Two motor controllers and a plug socket need one holder on the floor of a combat robot, left of its middle; the team wants three a year. Distances are outboard from the middle and forward from the wheel axis.
The drive controller, 17 × 30 × 7 mm, must lie on the metal floor for cooling, centred at (68, 70). The weapon controller, 14 mm wide, 44 long, 24 high and 40 g, stands on edge at 69.5 outboard. The socket, 10 mm wide and 26 high, sits at 52.5 outboard and faces rearward. M3 screws come up through the floor at (55, 62) and (55, 80), and a rail stands at 80. Two soft 1.2 mm lamp leads cross overhead and must be kept from the spinning weapon. A ram loads the weapon controller with 80 N.

Stacking fits both controllers close beside the rail. The drive controller lies in a pocket open to the floor, under a 2 mm roof. The pocket is 8 mm high, 1 mm more than the controller, and 1.5 mm of soft double-sided foam tape goes into that gap, where it is squeezed by a third and presses the controller onto the metal. A pocket of 7 mm would squeeze nothing and leave contact with the floor to chance; and as its ends are open, a ram could slide the controller along. The tape holds it: 80 N on 40 g makes 28 N on this controller's 14 g, which is 0.06 MPa over 17 × 26 mm of tape, and foam tape bears several times that for a moment. On that roof stands a sleeve for the weapon controller, 26 mm long, so its ends stay open for leads and air. A shorter sleeve, 8 mm long, holds the socket.

The sleeves' walls are 1.5 mm, with 0.2 mm of play beside each unit; silicone holds the weapon controller and the socket against the ram. The outer wall ends at 78.2 mm, clear of the rail.

A small clip on top takes the lamp's two leads. Its mouth is 0.8 mm wide, so the soft 1.2 mm leads press in and do not fall out.

So many open pockets in one piece suit powder-printed PA12, which needs neither supports nor a mould. Brass inserts take the two floor screws.

CAD program (build123d, mm):

```python
"""Controller tray left."""

from collections import namedtuple
from build123d import *

SIDES = LEFT, RIGHT = -1, 1
LEAD_IN = 0.5
INSERT = {3: (4, 4), 4: (5, 6)}  # heat-set inserts: hole, length
DECK_Z = 13  # top of the floor plate
PRINT_WALL, PRINT_PLAY, BOSS_D = 1.5, 0.2, 8
WEAPON_ESC = (14, 44, 24)
WEAPON_ESC_X = -69.5
DRIVE_ESC, DRIVE_ESC_X, DRIVE_ESC_Y = (17, 30, 7), 68, 70  # on the floor, which cools it
TRAY_Y, TRAY_ROOF, TRAY_FOOT_X = (58, 84), 2, 55
TRAY_PAD_ROOM = 1  # for foam tape of 1.5, squeezed by a third, that presses the drive's controller onto the floor
LAMP_CLIP, LAMP_CLIP_MOUTH, LAMP_CLIP_X = (6, 4, 2.2), 0.8, -64  # inside; on the left tray, it keeps the lamp's leads from the teeth
Connector = namedtuple("Connector", "width height socket plug")  # the last two are lengths
WEAPON_PLUG = Connector(26, 10, 16, 10)
WEAPON_SOCKET_X = -52.5
UP = (Align.CENTER, Align.CENTER, Align.MIN)


def seat(at, along, d, depth, lead_in=LEAD_IN):
    """Cuts a flat-bottomed round seat with a chamfered mouth."""
    with Locations(Plane(origin=at, z_dir=along)):
        Cylinder(d / 2, depth, align=UP, mode=Mode.SUBTRACT)
        if lead_in:
            Cone(d / 2 + lead_in, d / 2, lead_in, align=UP, mode=Mode.SUBTRACT)


TRAY_FEET = [(TRAY_FOOT_X, TRAY_Y[0] + BOSS_D / 2), (TRAY_FOOT_X, TRAY_Y[1] - BOSS_D / 2)]


def insert_seat(at, along):
    seat(at, along, INSERT[3][0], INSERT[3][1] + 2, 0)


TRAY_TOP = DECK_Z + DRIVE_ESC[2] + TRAY_PAD_ROOM + TRAY_ROOF
LAMP_CLIP_Y, LAMP_CLIP_Z = TRAY_Y[0] + PRINT_WALL + LAMP_CLIP[1] / 2, TRAY_TOP + WEAPON_ESC[2] + PRINT_PLAY + PRINT_WALL
side = LEFT

(rear, front), inner = TRAY_Y, TRAY_FOOT_X - BOSS_D / 2
outer, grow = DRIVE_ESC_X + DRIVE_ESC[0] / 2 + PRINT_PLAY + PRINT_WALL, 2 * (PRINT_PLAY + PRINT_WALL)
sleeves = ((WEAPON_ESC_X, WEAPON_ESC[0], WEAPON_ESC[2], front - rear), (WEAPON_SOCKET_X, WEAPON_PLUG.height, WEAPON_PLUG.width, BOSS_D)) if side == LEFT else ()
with BuildPart() as tray:
    with Locations((side * (inner + outer) / 2, (rear + front) / 2, DECK_Z)):
        Box(outer - inner, front - rear, TRAY_TOP - DECK_Z, align=UP)
    with Locations((side * DRIVE_ESC_X, DRIVE_ESC_Y, DECK_Z)):
        Box(DRIVE_ESC[0] + 2 * PRINT_PLAY, DRIVE_ESC[1], DRIVE_ESC[2] + TRAY_PAD_ROOM, align=UP, mode=Mode.SUBTRACT)
    for x, width, height, length in sleeves:
        with Locations((x, front - length / 2, TRAY_TOP - TRAY_ROOF)):
            Box(width + grow, length, TRAY_ROOF + height + grow / 2, align=UP)
        with Locations((x, front - length / 2, TRAY_TOP)):
            Box(width + 2 * PRINT_PLAY, length, height + PRINT_PLAY, align=UP, mode=Mode.SUBTRACT)
    if side == LEFT:  # the soft leads are pressed in through its mouth
        length, width, height = LAMP_CLIP
        with Locations((LAMP_CLIP_X, LAMP_CLIP_Y, LAMP_CLIP_Z)):
            Box(length, width + 2 * PRINT_WALL, height + PRINT_WALL, align=UP)
            Box(*LAMP_CLIP, align=UP, mode=Mode.SUBTRACT)
            Box(length, LAMP_CLIP_MOUTH, height + PRINT_WALL, align=UP, mode=Mode.SUBTRACT)
    for x, y in TRAY_FEET:
        insert_seat((side * x, y, DECK_Z), (0, 0, 1))

result = tray.part
```
